Behind the suction inlet of a pool-cleaning robot we need a flexible lip that stops dirt from passing under the machine. Datum: pool floor z 0, x from the robot's centre, mm.

The lip hangs from the robot's floor plate, whose underside is at z 16 and whose top is at z 18.5. A groove runs across it, 280 long and 2 wide, between walls that reach down to z 11. In the groove's roof are six windows, 10.2 x 1.8, centred at x ±10, ±70 and ±130. The space above the plate is free to z 22.

The robot travels at 12 m/min both ways and crosses drain covers, tile joints and the curve between floor and wall. The lip must give way there and spring back. It lives in chlorinated water and is replaced when worn, without tools if possible. We need 20,000 a year.

TPE bends over a drain cover and springs back, and it can be injection moulded with its own fastening. The strip is 279.8 long and fills the groove, just under 2 mm thick where the walls support it. It thins to 1.2 at its edge, so the bend spreads along the lip instead of gathering where the walls end.

That edge stops at z 2. It catches coarse grit and leaves that stand up by more than 2 mm, without dragging on a flat floor. Sand and leaves that lie flat can still pass under it, so the lip as drawn does not yet do all its work. It must reach down to the floor, with its last 6 mm only 0.6 thick so that they trail lightly, and its slits must become knife cuts, which leave no gap for sand. Slits 1.2 wide, every 20 mm, reach up to z 10 and divide the lip into 14 fingers. One finger can then ride over a bump while its neighbours stay down.

Six tabs pass through the windows. Their barbs are 3.2 wide over 1.8 mm windows, so they squeeze through and hook 0.7 on each side. A worn strip is pulled out and a new one pressed in. The two halves of the mould meet in the strip's middle plane, so neither the barbs nor the slits need a slide.

CAD program (CadQuery, mm):

```python
"""Scraper."""

import cadquery as cq

wall = 2.5
floor_z = 18.5
scraper_x = 140
scraper_tabs = (-130, -70, -10, 10, 70, 130)


def both_sides(half):
    """The +Y half of a (y, z) outline, and its mirror image."""
    return [*half, *((-y, z) for y, z in reversed(half))]


cover_z = floor_z - wall

scraper = (
    cq.Workplane("YZ")
    .polyline(both_sides([(0.6, 2), (0.98, cover_z - 5), (0.93, cover_z)]))
    .close()
    .extrude(scraper_x - 0.1, both=True)
)

# barbed tabs
tab = (
    cq.Workplane("YZ")
    .polyline(both_sides([(0.88, cover_z), (0.88, floor_z), (1.6, floor_z), (1.6, floor_z + 0.5), (0.5, floor_z + 2.4)]))
    .close()
    .extrude(5, both=True)
)
for x in scraper_tabs:
    scraper = scraper.union(tab.translate((x, 0, 0)))

slots = cq.Workplane("XY").rarray(20, 1, 13, 1).rect(1.2, 4).extrude(cover_z - 6)
result = scraper.cut(slots)
```
